The top level of a signal tower is a sounder. Its cover has to let sound out and keep water jets out, and comes off by hand. Heights are from the shoulder on which it seats.

- Neck below: external M27 × 1.5 from 3.4 to 9 mm. An O-ring 25 × 1.5 sits on a 25 mm groove floor from 1.1 to 3.4 mm. The neck's land is 27.2 mm across and the shoulder 29.5 mm.
- Inside: boards 21 mm wide, with parts, up to 43 mm. A resonator 21.2 mm across goes from 39 to 50.5 mm. On it lies a foam ring 17 mm across and 3 mm thick, to be squeezed by about a third.
- Sound passes an acoustic vent, a 16 mm adhesive disc with a 10 mm opening.
- A separate lid goes on top and takes a sideways push of 50 N.
- Room: 35 mm across, 70 mm high with lid. IP65.
- 20,000 a year.

Water must run off the vent, so I put it on the highest point of a roof inside the cover. The crest is flat for the 16 mm disc, has a 10 mm window, and slopes down to twelve slots 3.2 mm wide that start at 39.5 mm. The posts between them rise to 62 mm and carry the lid, and sound leaves between them. As the slots are open at the top, the mould forms them without slides.

The roof's underside is at 52.5 mm, which squeezes the foam from 3 to 2 mm. Round the resonator the bore is 21.5 mm, so the cover turns freely. It widens below for the boards' parts.

In the collar, the sealing bore is 27.4 mm and squeezes the O-ring by about a fifth. The mouth opens to 28.2 mm, wider than the ring's 28 mm, so it slides on without being cut. Black polycarbonate, with an unscrewing core for the thread.

The part in build123d (millimetres):

```python
"""Sounder housing. A cover that turns round the resonator. The membrane closes the window in its crest; the slots drain the roof and leave posts for the cap."""

from math import radians, tan
from build123d import *

COLLAR_R = 15.5
COLLAR_H = 7
DRAFT, DEEP_DRAFT = 1, 0.5  # degrees, on short and on long walls
PLAY, LEAD_IN = 0.1, 0.3
THREAD_D = 27
NECK_H = 9
NECK_BORE_R = 10.75
TIP_ROOM = 0.8
RING_ID = 25
MOUTH_FLARE = 0.4
GROOVE_Z = 1.1
GROOVE_W = 2.3
GROOVE_DEPTH = 1.2
MOUTH_R = RING_ID / 2 + GROOVE_DEPTH
THREAD_Z = GROOVE_Z + GROOVE_W
NUT_Z, NUT_TOP = THREAD_Z + 2 * PLAY, NECK_H + TIP_ROOM
BORE_R, FUNNEL_H = 12.35, 3
HOUSING_R, HOUSING_TAPER = 15.2, 1.25
CAP_Z = 59.5
CAP_H = 4.5
SLOTS, SLOT_W, SLOT_Z, SLOT_FLOOR_R, ROOF_Z = 12, 3.2, 39.5, 12.2, 51.5
WALL = 2
POST_R = 12.4
CREST_R, CREST_Z, ROOF_T, WINDOW_D = 9.3, 54, 1.5, 10
FOAM_D = 17


def lean(height, angle=DRAFT):
    return height * tan(radians(angle))


def housing_r(z):
    return HOUSING_R - lean(z - COLLAR_H, HOUSING_TAPER)


def section(*corners):
    """Half section of a round piece through corners (r, z), or (r, z, radius) where they are rounded."""
    with BuildSketch(Plane.XZ) as half:
        Polygon(*[corner[:2] for corner in corners], align=None)
        for r, z, radius in (corner for corner in corners if len(corner) == 3):
            fillet(half.vertices().sort_by_distance((r, z, 0))[0], radius)
    return half.sketch


def collar_bore():
    """Corners inside a collar, from the top down: the thread, the seal's bore and its lead-in of 20 degrees."""
    return [(BORE_R, NUT_TOP), (THREAD_D / 2, NUT_TOP, 0.4), (THREAD_D / 2, NUT_Z),
            (MOUTH_R - lean(GROOVE_W), NUT_Z), (MOUTH_R, GROOVE_Z), (MOUTH_R + MOUTH_FLARE, 0)]


post_z, ceiling, funnel_z = CAP_Z + CAP_H - WALL, CREST_Z - ROOF_T, SLOT_Z - WALL
with BuildPart() as housing:
    revolve(section(
        (COLLAR_R, 0), (COLLAR_R - lean(COLLAR_H), COLLAR_H), (housing_r(COLLAR_H + LEAD_IN), COLLAR_H + LEAD_IN),
        (housing_r(post_z), post_z), (POST_R + lean(post_z - ROOF_Z, DEEP_DRAFT), post_z), (POST_R, ROOF_Z),
        (CREST_R, CREST_Z), (WINDOW_D / 2, CREST_Z), (WINDOW_D / 2, ceiling), (FOAM_D / 2 + LEAD_IN, ceiling),
        (NECK_BORE_R, ROOF_Z - 1, 1), (NECK_BORE_R + lean(ROOF_Z - funnel_z, DEEP_DRAFT), funnel_z, 2),
        (BORE_R - lean(funnel_z - NUT_TOP), funnel_z - FUNNEL_H, 2), *collar_bore()), Axis.Z)
    with BuildSketch(Plane.XY.offset(SLOT_Z)):
        with PolarLocations(SLOT_FLOOR_R, SLOTS, 180 / SLOTS):
            Rectangle(4, SLOT_W, align=(Align.MIN, Align.CENTER))
    extrude(amount=post_z - SLOT_Z, taper=-DEEP_DRAFT, mode=Mode.SUBTRACT)

result = housing.part
```
